Two long bars keep a scope level while its arm rises and falls. They form the second long side of a parallelogram, with pivots 421.07 mm apart. Length error between the pair twists the wrist.

At each end sits a ball bearing of 6 × 12 × 4 mm without a flange, its inner face 18 mm from the arm's mid-plane. It must have no play in the bar.

The bar runs inside a square beam. Along the middle it has only the space from 17.0 mm to 22.2 mm from the mid-plane, between a sliding spring cap and the beam's wall.

Load: 160 N along the bar, pull or push. That is a 25 N push at the scope with the arm at either end of its lift, and a standing preload of 40 N. The arm makes 70° of travel by hand. 240 bars a year.

Push, not pull, sizes this bar. The slot is 5.2 mm wide, so I use 3.04 mm stainless sheet. That leaves 1 mm to the spring cap and nearly 1.2 mm to the wall. At 8 mm wide and 421 mm long, with ends taken as pinned, it buckles sideways at about 200 N. Against 160 N that is a thin margin, and I would test it. Aluminium of the same size would buckle at about 70 N.

The profile is cut flat, with eyes of 16 mm. A press fit would need a well-supported ring, but only 2 mm of metal surrounds each bearing. So the eyes are reamed to 12.02 mm and the bearings bonded in with retaining compound, flush with the inner face. This removes the play without squeezing the races. Both eyes are reamed at 421.07 mm centres.

CAD program (CadQuery, mm):

```python
"""Level bar, lying flat. The origin is the centre of one eye, x runs to the other, and z = 0 is the inner face, 18 mm from the arm's mid-plane."""

import math
import cadquery as cq

UPPER_L = 420
NOSE_DROP = 30
LEVEL_L = math.hypot(UPPER_L, NOSE_DROP)
BAR_T = 3.04
BAR_W = 8
BAR_EYE = 8
BEARING_OUTSIDE = 12
BOND_GAP = 0.02  # the MR126 have no flange, and are bonded into the bars' eyes with retaining compound and its activator
LEAD_IN = 0.3
BAR_EYES = [(0, 0), (LEVEL_L, 0)]

eyes = cq.Workplane("XY").pushPoints(BAR_EYES).circle(BAR_EYE).extrude(BAR_T)

bar = (
    cq.Workplane("XY")
    .box(LEVEL_L, BAR_W, BAR_T, centered=(False, True, False))
    .union(eyes)
    .edges("|Z")
    .filter(lambda e: abs(abs(e.Center().y) - BAR_W / 2) < 0.01)
    .fillet(6)
)

# H7, with a lead-in
bore = BEARING_OUTSIDE + BOND_GAP
result = (
    bar.faces(">Z")
    .workplane(origin=(0, 0, BAR_T))
    .pushPoints(BAR_EYES)
    .cskHole(bore, bore + 2 * LEAD_IN, 90)
)
```
